At the tail of our quadcopter, one mount should hold the satellite module and the video antenna, and give way in a crash.

Datum: the floor, midway between the motors; y is negative toward the tail. The tail plate's top is at z 33. It ends at y -66.5, is 17 mm wide there, and has two M2 holes at (±5, -62). A second antenna's bracket sits on top of this mount from z 36 and shares those screws; its 1.1 mm lead must pass down just behind the plate.

The module's board is 20.9 mm square and 1 mm thick. A 1.6 mm can lies under it and an 18.5 mm ceramic patch on top, which needs open sky. Its lead leaves the board's underside near the front edge and ends in a plug of about 5 × 2.9 mm, which must pass down through the mount.

The video antenna has a plain 3.6 mm stem, of which 7.5 mm may be gripped. Its 1.2 mm lead leaves the stem's foot and runs on down. It should lean some 40° aft. Keep forward of y -115. 6,000 a year.

Both units can be held without screws if the mount itself grips, and it has to survive crashes. Polyurethane does both. It is injection moulded along the pocket's draw, with a slide on each flank.

A 3 mm tongue fills the space between tail plate and bracket, under the two shared screws. Behind it a box 24 mm square and 8 mm deep holds the module, sloping down aft by 22°. The pocket fits the board closely, and two lips, 10 mm long, snap over its edges by about 0.45 mm. The patch stands open above them. The 1.3 mm floor has a hole of 7.5 × 3.2 mm for the plug.

The antenna's socket leans 41° aft. Its 3.3 mm bore stretches over the 3.6 mm stem, and a buttress backs it. The socket's bore, the screw holes and the 3 mm lead hole lean against the draw, so they are drilled in a jig.

The model, in build123d:

```python
"""GPS holder."""

import math
from build123d import *

HIGH = (Align.CENTER, Align.CENTER, Align.MAX)
SIDES = (1, -1)
WHEELBASE = 142
PLATE_TOP = 33
M2_CLEAR = 2.2
TAIL_SCREW = (5, -62)
DRAFT = 0.7
TONGUE_T = 3
TONGUE = [(8.6, -66.4, 1), (8.6, -58.4, 3), (2.2, -58.4, 2), (0, -60.8, 1.5)]
FORK_Z = PLATE_TOP + TONGUE_T
MAST_AT, MAST_LEAN = (-76.5, 38), 41  # mouth of the video antenna's socket; lean from upright
SOCKET_BORE = 3.3
SOCKET_D = 7
SOCKET_LONG = 6
SOCKET_DEEP = 9
DECK = [(-66, PLATE_TOP, 0), (-66, FORK_Z, 0), (-72.8, FORK_Z, 1), (-79.6, 30.1, 0), (-77.8, 27.7, 0), (-71.7, PLATE_TOP, 1)]
DECK_HALF, WING_X = 7.4, 11
WING = [(-66.7, PLATE_TOP, 0), (-66.9, 35.8, 0.5), (-69.2, 39.6, 1), (-79.2, 30.8, 0), (-77, 25.6, 2), (-71.2, 25.6, 3), (-69.4, PLATE_TOP, 1)]
WING_EYE, WING_EYE_D, WING_SLIT = (-74, 29.3), 4, [(-73.6, 30.5), (-72.4, 34.4), (-69.6, 36.6)]
GPS_AT, GPS_SLOPE = (-79.2, 33.3), 22  # upper front edge of the box
GPS_BOX, GPS_BOX_H, GPS_POCKET, GPS_FLOOR = 24, 8, 21, 1.3
GPS_BOARD_Z = 1.6
GPS_BOARD_T = 1
GPS_LIP = (10, 0.5, 1)  # two lips over the module's board: length, reach, height
LEAD_HOLE, LEAD_HOLE_D = (-1.5, -68.2), 3


def polar(angle, radius, centre=(0, 0)):
    return centre[0] + radius * math.cos(math.radians(angle)), centre[1] + radius * math.sin(math.radians(angle))


def both_sides(*places):
    return [(side * x, y) for x, y in places for side in SIDES]


def mirrored(half):
    """The corners of a whole outline from those of its right half."""
    return half + [(-x, y, r) for x, y, r in reversed(half) if x]


def outline(corners):
    """A face through corners (x, y, radius)."""
    points, arcs = [Vector(c[:2]) for c in corners], []
    for k, (point, corner) in enumerate(zip(points, corners)):
        back, on = (points[k - 1] - point).normalized(), (points[(k + 1) % len(points)] - point).normalized()
        half = math.acos(back.dot(on)) / 2
        reach = corner[2] / math.tan(half)
        arcs.append((point + back * reach, point + (back + on).normalized() * corner[2] * (1 / math.sin(half) - 1), point + on * reach))
    edges = []
    for arc, following in zip(arcs, arcs[1:] + arcs[:1]):
        if arc[0] != arc[2]:
            edges.append(Edge.make_three_point_arc(*arc))
        edges.append(Edge.make_line(arc[2], following[0]))
    face = Face(Wire(edges))
    return face if face.normal_at().Z > 0 else -face


def drafted(sketch, plane, length, angle=DRAFT):
    """A sketch extruded from a plane, narrowing by the angle as it goes."""
    with BuildPart() as prism:
        with BuildSketch(plane):
            add(sketch)
        extrude(amount=length)
        ends = prism.faces().filter_by(plane)
        draft([f for f in prism.faces() if f not in ends], plane, angle)
    return prism.part


def across(corners, x0, x1):
    """A side profile (y, z, radius), extruded from x0 to x1."""
    with BuildPart() as prism:
        with BuildSketch(Plane.YZ.offset(x0)):
            add(outline(corners))
        extrude(amount=x1 - x0)
    return prism.part


def lengthwise(corners):
    """A front profile (x, z), extruded along the whole craft."""
    with BuildPart() as prism:
        with BuildSketch(Plane.XZ):
            add(outline([(x, z, 0) for x, z in corners]))
        extrude(amount=WHEELBASE, both=True)
    return prism.part


MAST = Plane((0, *MAST_AT), x_dir=(1, 0, 0), z_dir=(0, *polar(90 + MAST_LEAN, 1)))
GPS_RIM = Plane((0, *polar(180 + GPS_SLOPE, GPS_BOX / 2, GPS_AT)), x_dir=(1, 0, 0), z_dir=(0, *polar(90 + GPS_SLOPE, 1)))
GPS_SEAT = GPS_RIM.offset(GPS_FLOOR - GPS_BOX_H)
GPS_LEAD, GPS_PLUG = (0, GPS_POCKET / 2 - 2.4), (7.5, 3.2)


def gps_holder_blank():
    """The GPS holder as it leaves the mould."""
    with BuildPart() as holder:
        add(across(WING, DECK_HALF - 1, WING_X))
        add(lengthwise([(DECK_HALF + 0.3, 24), (WING_X + 1, 24), (WING_X + 1, 41), (DECK_HALF + 0.2, 41), (DECK_HALF, 34.5)]), mode=Mode.INTERSECT)
        mirror(about=Plane.YZ)
        add(across(DECK, -DECK_HALF - 1, DECK_HALF + 1))
        with BuildSketch(Plane.XY.offset(PLATE_TOP)):
            add(outline(mirrored(TONGUE)))
        extrude(amount=TONGUE_T)
        with BuildSketch(mode=Mode.PRIVATE) as box:
            Rectangle(GPS_BOX, GPS_BOX)
            chamfer(box.vertices(), 1.2)
        add(drafted(box.sketch, GPS_RIM.reverse(), GPS_BOX_H))
        with BuildSketch(Plane(MAST.origin, x_dir=(-1, 0, 0), z_dir=MAST.y_dir)):
            Polygon((0, 0), (0, -4.2), (SOCKET_D / 2 + 1.7, -4.2), (SOCKET_D / 2, 0), align=None)
        revolve(axis=Axis(MAST.origin, MAST.z_dir), revolution_arc=180)  # buttress behind the socket
        with Locations(MAST):
            Cylinder(SOCKET_D / 2 - 0.1, SOCKET_LONG, align=HIGH)
        add(drafted(outline(mirrored([(GPS_POCKET / 2 + 0.1, way * (GPS_POCKET / 2 + 0.1), 0.6) for way in SIDES])), GPS_RIM.reverse(), GPS_BOX_H - GPS_FLOOR, 1), mode=Mode.SUBTRACT)
        with BuildSketch(Plane(GPS_SEAT.origin, x_dir=(1, 0, 0), z_dir=-GPS_SEAT.y_dir)):
            z = GPS_BOARD_Z + GPS_BOARD_T
            add([outline([(side * x, h, 0) for x, h in [(GPS_POCKET / 2 + 0.5, z), (GPS_POCKET / 2 - GPS_LIP[1], z), (GPS_POCKET / 2 + 0.5, z + 2 * GPS_LIP[2])]]) for side in SIDES])
        extrude(amount=GPS_LIP[0] / 2, both=True)
        with BuildSketch(GPS_SEAT):
            with Locations(GPS_LEAD):
                RectangleRounded(*GPS_PLUG, 0.8)
        extrude(amount=GPS_FLOOR, both=True, mode=Mode.SUBTRACT)  # passes the GPS lead's JST SH plug
        for side in SIDES:
            with BuildSketch(Plane.YZ.offset(side * WING_X)):
                with Locations(WING_EYE):
                    Circle(WING_EYE_D / 2)
            extrude(amount=-side * (WING_X - DECK_HALF - 1.2), mode=Mode.SUBTRACT)
            with BuildSketch(Plane.YZ.offset(side * WING_X)):
                for a, b in zip(WING_SLIT, WING_SLIT[1:]):
                    SlotCenterPoint((Vector(a) + Vector(b)) / 2, b, 1)
            extrude(amount=-side * 1.2, mode=Mode.SUBTRACT)
    return holder.part


with BuildPart() as holder:
    add(gps_holder_blank())
    with Locations(MAST):
        Cylinder(SOCKET_BORE / 2, SOCKET_DEEP, align=HIGH, mode=Mode.SUBTRACT)  # grips the antenna's stem
    with Locations([(x, y, FORK_Z) for x, y in both_sides(TAIL_SCREW)]):
        Cylinder(M2_CLEAR / 2, TONGUE_T, align=HIGH, mode=Mode.SUBTRACT)
    with Locations((*LEAD_HOLE, FORK_Z)):
        Cylinder(LEAD_HOLE_D / 2, TONGUE_T, align=HIGH, mode=Mode.SUBTRACT)  # way of the second antenna's lead

result = holder.part
```
